On the rear wall of a parts washer's tub, a folding lid stay turns on a 5 mm pin whose axis lies 32 mm off the wall. This part carries the pin's right end; a mirrored partner carries the left. The stay's link, 18.5 mm wide, swings between them with 0.5 mm to spare on each side, and folds down until its end passes about 5 mm from the wall. The wall is only 1.2 mm steel, flat from 16 mm above the pin to 90 mm below it. Closing the lid pushes down along the wall with 250 N, shared by the two parts. Detergent splashes it; 20,000 a year are needed.

The thin wall is the weak member here, not the bracket. Half the load, 125 N at 32 mm, is a moment of 4 N m that tries to peel the foot's top off the wall and press its lower end in. The foot is therefore large: 88 mm along the wall and 50 mm wide. It reaches 14 mm above the pin, just short of where the flat ends, and 74 mm below.

The foot turns away from the link, so the wall behind the folded stay remains free. The upright cheek tapers from the full foot to a rounded eye with a 5.4 mm hole, which carries the load down into the long lower part.

It is pierced and bent in a progressive die from 2 mm DC01, with rounded foot corners, then spot welded to the tub and powder coated with it.

CAD program (FreeCAD, mm):

```python
"""Stay bracket. The right cheek, with x down the wall. Its wide foot spreads the stay's moment over the thin sheet."""

import math

import FreeCAD as App
import Part
from FreeCAD import Vector

PLATE = 2
PIN_HOLE = 5.4
EYE = 7.5
CHEEK_REACH = 32
CHEEK_UP = 14
CHEEK_DOWN = 74
CHEEK_FOOT = 50


def rounded(corners):
    """Flat face through the corners (point, radius). Radius 0 leaves a corner sharp."""
    bends = []
    for i, (p, r) in enumerate(corners):
        a = (corners[i - 1][0] - p).normalize()
        b = (corners[(i + 1) % len(corners)][0] - p).normalize()
        half = a.getAngle(b) / 2
        start = p + a * (r / math.tan(half))
        middle = p + (a + b).normalize() * (r / math.sin(half) - r)
        end = p + b * (r / math.tan(half))
        bends.append((start, middle, end, r))
    edges = []
    for i, (start, middle, end, r) in enumerate(bends):
        edges.append(Part.LineSegment(bends[i - 1][2], start).toShape())
        if r:
            edges.append(Part.Arc(start, middle, end).toShape())
    return Part.Face(Part.Wire(edges))


def strip(points, t):
    """Section of bent sheet. One face follows the points (u, v, inside radius); the metal lies on its left."""
    at = [Vector(0, p[0], p[1]) for p in points]
    left = [Vector(1, 0, 0).cross(b - a).normalize() for a, b in zip(at, at[1:])]
    far = [p + (m + n) * (t / (1 + m.dot(n))) for p, m, n in zip(at, left[:1] + left, left + left[-1:])]
    at_radii = [0] * len(at)
    far_radii = [0] * len(at)
    for n in range(1, len(at) - 1):
        inner, outer = (far_radii, at_radii) if left[n - 1].cross(left[n]).x > 0 else (at_radii, far_radii)
        inner[n] = points[n][2]
        outer[n] = points[n][2] + t
    return rounded(list(zip(at, at_radii)) + list(zip(far, far_radii))[::-1])


def profile(points, t, length):
    """A length of bent sheet along x."""
    return strip(points, t).extrude(Vector(length, 0, 0))


def gusset(before, after, reach):
    return rounded([
        (Vector(-before, 0, -reach), 0),
        (Vector(after, 0, -reach), 0),
        (Vector(after, 0, 4 * PLATE - reach), 0),
        (Vector(EYE, 0, EYE), EYE),
        (Vector(-EYE, 0, EYE), EYE),
        (Vector(-before, 0, 4 * PLATE - reach), 0),
    ])


bracket = profile([(0, 2 * EYE), (0, -CHEEK_REACH, PLATE), (CHEEK_FOOT, -CHEEK_REACH)], PLATE, CHEEK_UP + CHEEK_DOWN)
bracket.translate(Vector(-CHEEK_UP, 0, 0))
foot_corners = [e for e in bracket.Edges if e.CenterOfMass.y > CHEEK_FOOT - 0.01 and e.Length < PLATE + 0.01]
bracket = bracket.makeFillet(EYE, foot_corners)

cheek = gusset(CHEEK_UP, CHEEK_DOWN, CHEEK_REACH)
cheek.translate(Vector(0, -CHEEK_FOOT, 0))
bracket = bracket.common(cheek.extrude(Vector(0, 2 * CHEEK_FOOT, 0)))
bracket = bracket.cut(Part.makeCylinder(PIN_HOLE / 2, 3 * PLATE, Vector(0, -PLATE, 0), Vector(0, 1, 0)))

result = bracket.removeSplitter()
Part.show(result)
```
